We need the rigid half of a vacuum seal: it lines up two pipe flanges, stops them at a set distance and carries a rubber O-ring round its outside. Take the pipe axis and the mid-plane of the joint as datum.

- Flange faces come to rest at ±1.95 mm. Each flange has a sharp-edged recess, 26.2 mm across, with its floor at ±4.45 mm. The pipe bore is 24 mm and must not be narrowed, even with the part off centre.
- The O-ring lies on the mid-plane: 28 mm free bore, 5 mm cord. It should stay stretched by 1 to 5%, and go on by hand with no more than 10%.

The clamp puts up to 3 kN through the part. It sees high vacuum, dry inert gases, air and baking at 150 °C. We make 20,000 a year at low cost, and nobody is free to grip a piece twice.

Everything that matters here is round and shares one axis, so I turn it from 6061-T6 tube in a single chucking and part it off. Dry gases don't justify stainless steel. The metal stays bare, since an anodised layer would hold water.

A web 3.9 mm thick stops the flanges. Its flat shoulders bear on 140 mm², so 3 kN gives about 21 MPa, far below yield. Lips of 26.0 mm enter the recesses with 0.1 mm clearance a side. At 8.0 mm overall height they end 0.45 mm short of the floors. The 25.0 mm bore clears the pipe line even off centre, and leaves a 0.5 mm lip wall.

The O-ring sits in an arc of 2.5 mm radius. Its 28.5 mm root keeps 1.8% stretch, and the 29.6 mm rims ask for 5.7% in fitting. The corners between lip and shoulder have 0.1 mm radii, which end at 26.2 mm, so a centred flange lands on the flat. Lip ends and the outer edges of the shoulders are chamfered 0.1 mm.

CAD program (FreeCAD, mm):

```python
"""Centering ring. A thin sleeve whose ends centre the flanges, with a web that carries the O-ring."""

import FreeCAD as App
import Part
from FreeCAD import Vector

BORE = 25.0
LIP_D = 26.0  # ISO 2861 KF25: enters the flange's recess, 26.2 x 2.5 deep
HEIGHT = 8.0  # the lower lip mirrors the upper one
WEB = 3.9  # ISO 2861 KF25: the flanges stop on the web's two shoulders
WEB_D = 29.6
SEAT_D = 28.5  # root of the seat, which keeps the O-ring stretched by 2 %
EDGE = 0.1  # chamfer on lips and rims
ROOT_R = 0.1  # between lip and shoulder: ends within the flange's recess
CORD = 5.0  # ISO 2861 KF25: squeezed by 22 % when the flanges meet the web
SEAT_R = CORD / 2  # cradles the cord

upper = [
    Vector(BORE / 2, 0, HEIGHT / 2 - EDGE),
    Vector(BORE / 2 + EDGE, 0, HEIGHT / 2),
    Vector(LIP_D / 2 - EDGE, 0, HEIGHT / 2),
    Vector(LIP_D / 2, 0, HEIGHT / 2 - EDGE),
    Vector(LIP_D / 2, 0, WEB / 2),
    Vector(WEB_D / 2 - EDGE, 0, WEB / 2),
    Vector(WEB_D / 2, 0, WEB / 2 - EDGE),
]
lower = [Vector(p.x, 0, -p.z) for p in reversed(upper)]
section = Part.Face(Part.makePolygon(upper + lower + upper[:1]))
ring = section.revolve(Vector(0, 0, 0), Vector(0, 0, 1), 360)

roots = [
    e
    for e in ring.Edges
    if isinstance(e.Curve, Part.Circle)
    and abs(e.Curve.Radius - LIP_D / 2) < 1e-4
    and abs(abs(e.CenterOfMass.z) - WEB / 2) < 1e-4
]
ring = ring.makeFillet(ROOT_R, roots)

ring = ring.cut(Part.makeTorus(SEAT_D / 2 + SEAT_R, SEAT_R))

result = ring
Part.show(result)
```
